A camera head of about 4 kg tilts on top of a robot's arm. Two of these plates, one on each side of the arm, carry its axis; 20 are needed a year.

Datum: the point on the arm's centre line straight below the tilt axis.

- The arm is a 45 square tube in weldable aluminium. The plates stand on its sides, which are free from 100 ahead to 80 behind the datum.
- Tilt axis: 161 above the datum. A 12 shaft turns there in a bush of 16 outside diameter, 5 long.
- A tilt gearmotor is held by four M5 screws on a 42 square round the axis. It may go on either side, and it alone holds the shaft endways.
- The head's cradle is wider than the mast. Its underside swings round the axis at a distance of 39, from 8° up to 97° down, measured from the arm's centre line. When it lies parallel to the arm, its front end is 50 ahead of the axis.
- Loads: 20 Nm about the axis, and a 5 g jolt in any direction, about 200 N.
- Outdoors, on rough ground.

A jolt from the side is the hard case, because it bends the plates across their thickness. The gearmotor passes all 200 N into its own plate at 138 mm above the tube, or 27.6 Nm. At the tube a plate 5 thick and about 85 wide has 350 mm³, so the stress is 79 MPa. Welded 6061 bears that.

The outline is drawn taut round three circles. Two feet of 15 radius, 58 apart, lie on the tube's side and give the weld its length. The head is a circle of 36 round the axis: it holds the 42 mm screw square and still passes 3 mm under the swinging cradle. The straight front edge below it is closer: at 97° down the cradle's front end clears it by only 0.9 mm, and at 98° it would touch, so the tilt must be set to stop at 97°.

The screw holes are threaded in both plates, so one laser-cut shape serves left and right. The 16 mm bores are reamed in line after welding, since heat would pull them apart.

The part in OpenSCAD (millimetres):

```openscad
// Mast plate. The pair is welded to the upper arm and reamed in line.
// The origin is on the arm's centre line, 270 behind the datum; x points back along the arm, y up.

$fn = 96;

SIDES = [1, -1];
MAST_BUSH_D = 16;
MAST_T = 5;
MAST_R = 36;
MAST_FEET = [220, 278];
TILT_ALONG = 270;
TILT_UP = 161;
TILT_SCREWS = 42;

eps = 0.01;
tilt = [-TILT_ALONG, TILT_UP];

function corners_of(size, about = [0, 0]) =
    [for (a = SIDES, b = SIDES) about + [a * size[0] / 2, b * size[1] / 2]];

// A face drawn taut round circles [x, y, r].
module lobes(circles) {
    hull()
        for (c = circles)
            translate([c[0], c[1]])
                circle(r = c[2]);
}

// Holes through the plate.
module bore(points, d) {
    for (p = points)
        translate([p[0], p[1], -eps])
            cylinder(d = d, h = MAST_T + 2 * eps);
}

difference() {
    linear_extrude(height = MAST_T)
        lobes([
            [tilt[0], tilt[1], MAST_R],
            [-MAST_FEET[1], 0, 15],
            [-MAST_FEET[0], 0, 15]
        ]);
    bore([tilt], MAST_BUSH_D);
    bore(corners_of([TILT_SCREWS, TILT_SCREWS], tilt), 5);
}
```
